- Keeps grease in and grit out where a gripper finger's round root turns in the gripper's body.
- Datum: the finger's pivot, x running away from it along the body's flat flank.
- The root is a drum of 11 mm radius. The flank lies 2.85 mm to the inner side of the pivot, so the drum's surface crosses it at x = 10.6. The drum turns through 40 degrees, slowly.
- The flank's recess is 18.4 mm wide.
- A metal plate covers the wiper from x = 12.5 to 24, with one M3 screw at x = 20. It is to sit 1.3 mm above the flank.
- Soft gear grease inside; rain and mud outside.
- 800 a year.

Natural rubber swells in many gear greases, so this is nitrile. It is a flat leaf, cut by laser from 1.5 mm sheet, and needs no mould.

The leaf fills the recess at 18.4 mm wide, so no gap is left at its ends. Its lip starts at x = 10.6. At the flank it just touches the drum. The drum bulges toward the lip higher up, so the leaf's outer edge is pressed by about 0.3 mm. That is a light rub, which suits a slow swing.

The plate squeezes the leaf from 1.5 to 1.3 mm and seals it on the flank. Only the rubber stops the plate, so a screw tightened hard would crush the leaf and push its lip into the drum. The M3 screw, of 0.5 mm pitch, is therefore turned just 0.2 / 0.5 = 0.4 of a turn past first touch, and thread locker holds it there. The 1.9 mm between the plate's edge and the lip stays free to bend. One 3.4 mm hole takes the screw. The leaf is symmetrical, so it cannot be fitted the wrong way up.

CAD program (CadQuery, mm):

```python
"""Finger wiper."""

import cadquery as cq

CLEARANCE = {2: 2.4, 2.5: 2.9, 3: 3.4, 4: 4.5, 5: 5.5, 6: 6.6}
PALM_SLOT = 18.4
WIPER_T = 1.5
WIPER_LIP = 10.6
WIPER_SCREW = 20
WIPER_END = 24

edge = WIPER_LIP
width = PALM_SLOT
thickness = WIPER_T

leaf = (
    cq.Workplane("XY")
    .center((edge + WIPER_END) / 2, 0)
    .rect(WIPER_END - edge, width)
    .extrude(thickness)
    .edges("|Z")
    .fillet(0.3)
)
leaf = leaf.cut(
    cq.Workplane("XY")
    .center(WIPER_SCREW, 0)
    .circle(CLEARANCE[3] / 2)
    .extrude(thickness)
)

result = leaf
```
